- Job: leads a motor's wires out past spinning parts, in every joint of a six-joint robot.
- Wires: three AWG20 and two AWG26, PTFE insulated, 48 V.
- Datum: the motor bell's rear face. A stepped hole there, 23 mm from the motor's axis, is 6.1 mm wide and 5 mm deep, then 5 mm wide until it opens inside the bell, 7 mm down, over the windings.
- Spinning parts: a brake star of 19 mm radius up to 6 mm above the face, and a magnet ring of 14.5 mm radius up to 12.7 mm. A second such ring and its hub turn slowly with the joint's output, from 16.9 to 23.4 mm.
- A circuit board from 14 mm up has a cut-out of 6.5 mm radius, centred 25 mm from the motor's axis.
- The bell gets warm from the motor.
- 4,800 a year.

A plain tube does this, so it is sawn from stock and tumbled to take the burrs off. Phenolic laminate insulates, stays stiff when warm and can be bonded into the bell.

The tube is 6 mm outside and 4 mm inside. The outside fits the 6.1 mm seat with a film of glue, and comes no nearer than 20 mm to the motor's axis, 1 mm clear of the star. The bore is narrower than the 5 mm hole below, so the tube keeps the wires off the step that it stands on. It does not keep them off the edge where the hole opens inside the bell, 2 mm further down: a wire that leans in from the windings by more than 14° rests on bare metal there and can chafe through. That edge must be rounded to 0.5 mm before the stator goes in.

It is 20 mm long: 5 mm in the seat and 15 mm standing. That ends 2.3 mm above the motor's magnet ring, inside the board's cut-out. The output's ring turns higher up, 6.5 mm inward of the tube's bore, so the wires must be led outward from the tube's end.

The part in FreeCAD (millimetres):

```python
"""Lead guide. Takes the motor's leads past the brake star and the rotor's magnet ring.

z = 0 is the tube's lower end, 5 mm below the bell's rear face; +z points out of the bell.
"""

import FreeCAD as App
import Part
from FreeCAD import Vector

LEAD_GUIDE_R = 3
LEAD_GUIDE_BORE_R = 2
LEAD_GUIDE_L = 20

tube = Part.makeCylinder(LEAD_GUIDE_R, LEAD_GUIDE_L)
bore = Part.makeCylinder(LEAD_GUIDE_BORE_R, LEAD_GUIDE_L + 2, Vector(0, 0, -1))

result = tube.cut(bore)
Part.show(result)
```
